A robot's head nods on this part. Measure from the nod axis. A post 40 mm wide has its rear face 36 mm behind the axis, with M5 threads 12 mm each side of centre, 54 and 89 mm down, and an M3 screw head on that face 72 mm down. On the left goes a servo 36 mm long, with a 20 mm horn and M3 threads 10 mm before and behind the axis, 15 and 32 mm down. On the right goes a 19 mm bearing in a housing with three M3 threads on a 13.5 mm radius. A brace 66 mm long with M6 ends joins the two sides and carries stop buffers, 49 mm from the axis, 16 degrees ahead of plumb below it. The head's fork swings outside, 82 mm apart. The servo goes in last, from above. Worst load is 50 N, 240 mm above the axis. 200 a year.

Servo and bearing must share one axis, so both sides should come from one piece. It is a channel of 2 mm DC01 steel, laser cut flat with all its holes, bent twice and blackened. Steel is three times as stiff as aluminium at the same thickness, and space is short.

The cheeks are 66 mm apart inside, to suit the brace, and 70 mm outside, which leaves 6 mm a side to the fork. Front and top stay open for the servo. Each cheek ends in a 19 mm radius round the axis. The horn passes through a 22 mm hole. The bearing side has only 17 mm, so the cheek also keeps the bearing in.

The web lies on the post's rear face. The 50 N push makes 15.6 N·m about the four M5 screws, or 445 N for each row 35 mm apart, which is little for M5. An 8 mm hole clears the M3 screw's head.

The part in OpenSCAD (millimetres):

```openscad
// Neck yoke. A steel channel about the nod axis, open in front: servo on the +x cheek, idler bearing on the other.

$fn = 96;
eps = 0.01;

NOD_Z = 1102;
SHEET_T = 2;  // thickness of the yoke's sheet
NECK_TOP = 958;
// about the nod axis
YOKE_X = 35;
YOKE_BACK = 38;
YOKE_R = 19;
YOKE_WEB = [-102, -8];
CHEEK_OUTLINE = [[22, YOKE_WEB[0]], [12, -60], [-16, -58], [-24, -48], [-YOKE_R, 0], [8, 17]];
// heights above the post's foot, which is at NECK_TOP
YOKE_SCREWS = [for (s = [-1, 1], up = [55, 90]) [s * 12, up]];
COWL_SCREWS = [20, 72];
SERVO_SCREWS = [for (s = [-1, 1], z = [-15, -32]) [s * 10, z]];
HORN_D = 20;
BEARING = [8, 19, 6];
HOUSING_SCREW_R = 13.5;
BUFFER_R = 49;
BUFFER_LEAN = 16;

function ring_of(count, radius, start = 0) =
    [for (k = [0 : count - 1]) radius * [cos(start + 360 * k / count), sin(start + 360 * k / count)]];

CHEEK_X = YOKE_X - SHEET_T;
HOUSING_HOLES = ring_of(3, HOUSING_SCREW_R, start = 90);
BUFFER_AT = [-BUFFER_R * sin(BUFFER_LEAN), -BUFFER_R * cos(BUFFER_LEAN)];

t = SHEET_T;
foot = NECK_TOP - NOD_Z;
low = YOKE_WEB[0];
high = YOKE_WEB[1];
half = YOKE_X - 2 * t;
edge = YOKE_BACK - 2 * t;

// Round holes in a flat outline.
module holes(d, places) {
    for (p = places) translate(p) circle(d = d);
}

// Holes through the web, at [x, height above the foot].
module web_holes(d, places) {
    for (p = places)
        translate([p[0], YOKE_BACK + eps, foot + p[1]])
            rotate([90, 0, 0])
                cylinder(d = d, h = t + 2 * eps);
}

// A right-angle bend of inside radius t and a short straight after it, on the web's +x edge.
module flange() {
    translate([half, edge])
        intersection() {
            difference() {
                circle(2 * t);
                circle(t);
            }
            square(2 * t);
        }
    translate([CHEEK_X, edge - 1]) square([t, 1]);
}

module web() {
    difference() {
        translate([0, 0, low])
            linear_extrude(high - low) {
                translate([-half, YOKE_BACK - t]) square([2 * half, t]);
                flange();
                mirror([1, 0]) flange();
            }
        web_holes(5.5, YOKE_SCREWS);
        web_holes(8, [[0, COWL_SCREWS[1]]]);
    }
}

// A cheek whose low-x face is at x; the children are its own holes, drawn in y and z.
module cheek(x) {
    translate([x, 0, 0])
        rotate([90, 0, 90])
            linear_extrude(t)
                difference() {
                    union() {
                        polygon(concat(CHEEK_OUTLINE, [[edge - 3, high], [edge, high], [edge, low]]));
                        circle(YOKE_R);
                    }
                    holes(6.6, [BUFFER_AT]);
                    children();
                }
}

union() {
    web();
    // servo side
    cheek(CHEEK_X) {
        holes(HORN_D + 2, [[0, 0]]);
        holes(3.4, SERVO_SCREWS);
    }
    // idler bearing side
    cheek(-YOKE_X) {
        holes(BEARING[1] - 2, [[0, 0]]);
        holes(3.4, HOUSING_HOLES);
    }
}
```
